At the top of a bicycle stand's rear arm, a cradle keeps the rear tyre from tipping sideways. The arm leans back by 15.8 degrees; the cradle should stand upright.

Datum: the axis of the rivets that join it to the arm.
- The arm's two legs are of 2 mm sheet, 90 mm apart over their outsides, and end 10 mm above the rivets. There is one 5 mm rivet in each leg.
- The tyre is 676 mm across and 28 mm wide. Its centre lies 289 mm forward of the datum and 3.5 mm above it. In front of the wheel a hoop bears on the tyre and keeps it against the cradle.
- It must hold a bicycle of 13 kg upright, and let the wheel be lifted out without tools.
- Indoor use, 10,000 a year.

Because the arm leans and the tyre's rear is nearly upright at axle height, the cradle is a separate piece that can be riveted on at its own angle. One rivet a side allows that, though only its clamping then holds the angle.

It is a strip of 2 mm DC01 steel, laser-cut and bent to a 90 degree vee with parallel sides. The vee centres the tyre from behind and leaves it free to lift out. The sides are 94 mm apart outside, so they fit over the arm's 90 mm.

The band is 40 mm high and lies above the arm's end. From it two ears, 19.5 mm wide, reach down over the legs to the 5.2 mm rivet holes. The front corners get a 4 mm radius for the hand. It is powder-coated.

CAD program (CadQuery, mm):

```python
"""Stand yoke, upright, with y forward and z up. The rivets' axis, the brief's datum, lies at y = 55.5, z = 12."""

import math
import cadquery as cq

SHEET, BEND_R = 2, 2
CHANNEL_W = 94
VEE_W = CHANNEL_W - 2 * SHEET  # the arm's outside width, over which the yoke's sides fit
PIVOT_Y, PIVOT_Z = VEE_W / 2 + 14, 12  # the rivet holes lie 3.5 nearer the apex than PIVOT_Y, and at the height PIVOT_Z
ARM_L = 345
YOKE_H = 68
YOKE_EAR = 28
YOKE_Y = PIVOT_Y - 3.5
YOKE_SIDE = [(-3, YOKE_EAR), (YOKE_Y - 7.5, YOKE_EAR), (YOKE_Y - 7.5, 2), (YOKE_Y + 12, 2), (YOKE_Y + 12, YOKE_H), (-3, YOKE_H)]


def yoke_side():
    return (
        cq.Workplane("YZ")
        .polyline(YOKE_SIDE).close()
        .moveTo(YOKE_Y, PIVOT_Z).circle(5.2 / 2)
        .extrude(CHANNEL_W, both=True)
        .edges("|X and >Y").fillet(4)
    )


def vee(offset, radius):
    """The block within one skin of the bent sheet, offset from its middle line."""
    half = (CHANNEL_W - SHEET) / 2 + offset
    drop = offset * math.sqrt(2)
    return (
        cq.Workplane("XY")
        .polyline([(-half, 150), (-half, half - drop), (0, -drop), (half, half - drop), (half, 150)]).close()
        .extrude(ARM_L, both=True)
        .edges("|Z and (not >Y)").fillet(radius)
    )


result = (
    vee(SHEET / 2, BEND_R + SHEET)
    .cut(vee(-SHEET / 2, BEND_R))
    .intersect(yoke_side())
)
```
